A delivery robot has a lidar in a slit between its base and its tower. This part closes the base from above and hides the inside from anyone looking into the slit.

x and y from the robot's middle, y rearward; z = 0 on four M4 spacers at (±58, −76) and (±102, 182). The base skin round it is made in two halves that meet at y 0. Its inside is 207 from the middle there, narrows evenly to 204 at y ±181, and is 242 from the middle at the ends, with 62 mm corners. It ends at z 3, but behind y 45 at z −23: there a light band takes its place, glued under this part by a flange 9 mm wide that runs 0.5 mm inside the skin's line. Two ledges on the front skin, x ±100 to ±124 and 2.5 mm deep, carry this part's front edge at z 0. The tower's deck is at z 33. The lidar, 96 mm across at (0, −130), looks forward and to both sides; the slit ends at y −136.

Through it pass 16 mm posts at (±140, ±92) and a connector 14 x 49 at (176, 0). A 15 W computer below, x ±77 and y 17 to 127, needs air. An LED strip, 290 x 10, must face rearward at y 208, z −12.5. Indoor use, 1,500 a year.

Plate, screen and lamp holder can be one PC-ABS moulding, since all of them stand along the mould's pull. The plate is 3 mm thick, so its top is level with the skin's edge, and it stays 0.3 mm inside the skin's line all round, which gives the light band's flange a rim to be glued to.

The screen is a wall whose back face lies 2.2 mm behind the front one at the foot, square to each run, which leaves 1.6 mm at the top after draft. With the back face merely shifted 2.2 mm rearward, the two steep runs beside the lidar would be only 1.3 mm thick at the foot and 0.7 mm at the top, too thin to fill surely at 28 mm high. From x ±202, y −133 it runs inward and back, and passes behind the lidar at y −76, so the forward half of the view stays free but for the last 1.7 degrees at each side, which the slit's ends shut off anyway. It ends at z 31, 2 mm under the deck, so the tower never rests on it.

A 2 mm rib, 300 mm long, hangs 21 mm below the plate and gives the LED strip its rearward face. Wall and rib have 0.6 degrees of draft. The openings are the lidar's collar plus 1 mm all round, 19 mm for the posts, 18 x 54 for the connector, and a window of 176 x 200 over the computer.

The model, in CadQuery:

```python
"""Base cover. Here z counts from the floor; the brief's z = 0 is at 218."""

import math
import cadquery as cq

Z = cq.Vector(0, 0, 1)
CORNERS = ((1, -1), (-1, -1), (1, 1), (-1, 1))  # front right, front left, rear right, rear left
CLEAR = {3: 3.4, 4: 4.5, 5: 5.5, 6: 6.6, 8: 9}  # ISO 273 clearance holes
HALF_W, HALF_D, CORNER_R, BULGE = 210, 245, 65, 3
CORNER_X, CORNER_Y = HALF_W - BULGE - CORNER_R, HALF_D - CORNER_R
WALL = 3
BASE_TOP = 221
POST_D = 16
BODY_POST = (140, 92)
COVER_POSTS = ((58, -76), (-58, -76), (102, 182), (-102, 182))
LIDAR_Y = -130
LIDAR_COLLAR = 96
SLIT_WALL = ((202, -133), (64, -112), (38, -76))
DECK_Z = 251
TRUNK_X = 176
TRUNK_Y = 0
TOWER_PLUG = (14, 30)
TOWER_PLUG_EAR = 20


def tan(degrees):
    return math.tan(math.radians(degrees))


def grown(points, by):
    """An anticlockwise polygon with each side moved outward."""
    out = []
    for a, b, c in zip([points[-1], *points], points, [*points[1:], points[0]]):
        u = (cq.Vector(*b) - cq.Vector(*a)).normalized().cross(Z)
        v = (cq.Vector(*c) - cq.Vector(*b)).normalized().cross(Z)
        shift = (u + v) * (by / (1 + u.dot(v)))
        out.append((b[0] + shift.x, b[1] + shift.y))
    return out


def rectangle(u, v):
    return [(min(u), min(v)), (max(u), min(v)), (max(u), max(v)), (min(u), max(v))]


def prism(points, start, end, draft):
    """An anticlockwise polygon carried along z, growing by draft from start to end."""
    return (
        cq.Workplane("XY", origin=(0, 0, start))
        .polyline(points).close()
        .workplane(offset=end - start)
        .polyline(grown(points, abs(end - start) * tan(draft))).close()
        .loft(ruled=True)
    )


def column(inset, z0, z1):
    """The halved base's outline, extruded: flat ends, round corners, and sides that run straight from the seam."""
    run, r = HALF_W - CORNER_X, CORNER_R - inset
    lean = math.acos(CORNER_R / math.hypot(run, CORNER_Y)) - math.atan2(CORNER_Y, run)
    middle = HALF_W - inset / math.cos(lean)
    mid, end = math.pi / 4, math.pi / 2

    def corner(sx, sy, a):
        return (sx * (CORNER_X + r * math.cos(a)), sy * (CORNER_Y + r * math.sin(a)))

    return (
        cq.Workplane("XY", origin=(0, 0, z0))
        .moveTo(*corner(1, -1, lean))
        .lineTo(middle, 0)
        .lineTo(*corner(1, 1, lean))
        .threePointArc(corner(1, 1, mid), corner(1, 1, end))
        .lineTo(*corner(-1, 1, end))
        .threePointArc(corner(-1, 1, mid), corner(-1, 1, lean))
        .lineTo(-middle, 0)
        .lineTo(*corner(-1, -1, lean))
        .threePointArc(corner(-1, -1, mid), corner(-1, -1, end))
        .lineTo(*corner(1, -1, end))
        .threePointArc(corner(1, -1, mid), corner(1, -1, lean))
        .close()
        .extrude(z1 - z0)
    )


LED_RIB_Y, LED_RIB_HALF, LED_RIB_Z = 208, 150, 197
COVER_WINDOW = (176, 200, 40)  # width, length, y

under = BASE_TOP - WALL
front = [*((-x, y) for x, y in SLIT_WALL), *SLIT_WALL[::-1]]
(x0, y0), (x1, y1) = SLIT_WALL[:2]
beyond = (2 * x0 - x1, 2 * y0 - y1)  # carries the outer runs on, so that the wall's ends are square
back = grown([beyond, *front[::-1], (-beyond[0], beyond[1])], 2.2)[1:-1]  # as far behind the front on steep runs as on flat ones

slit_wall = prism([*front, *back], BASE_TOP - 0.5, DECK_Z - 2, -0.6)  # back wall of the slit
led_rib = prism(rectangle((-LED_RIB_HALF, LED_RIB_HALF), (LED_RIB_Y - 2, LED_RIB_Y)), under + 0.5, LED_RIB_Z, -0.6)

cut_depth = WALL + 1.01
window = (
    cq.Workplane("XY", origin=(0, COVER_WINDOW[2], under - 1))
    .box(*COVER_WINDOW[:2], cut_depth, centered=(True, True, False))
    .edges("|Z").fillet(15)
)
trunk = (
    cq.Workplane("XY", origin=(TRUNK_X, TRUNK_Y, under - 1))
    .box(TOWER_PLUG[0] + 4, 2 * TOWER_PLUG_EAR + 14, cut_depth, centered=(True, True, False))
    .edges("|Z").fillet(3)
)
holes = (
    cq.Workplane("XY", origin=(0, 0, under - 1))
    .pushPoints([(0, LIDAR_Y)])
    .circle(LIDAR_COLLAR / 2 + 1)
    .pushPoints([(sx * BODY_POST[0], sy * BODY_POST[1]) for sx, sy in CORNERS])
    .circle(POST_D / 2 + 1.5)
    .pushPoints(COVER_POSTS)
    .circle(CLEAR[4] / 2)
    .extrude(cut_depth)
)

result = (
    column(WALL + 0.3, under, BASE_TOP)
    .union(slit_wall)
    .union(led_rib)
    .cut(window)
    .cut(trunk)
    .cut(holes)
)
```
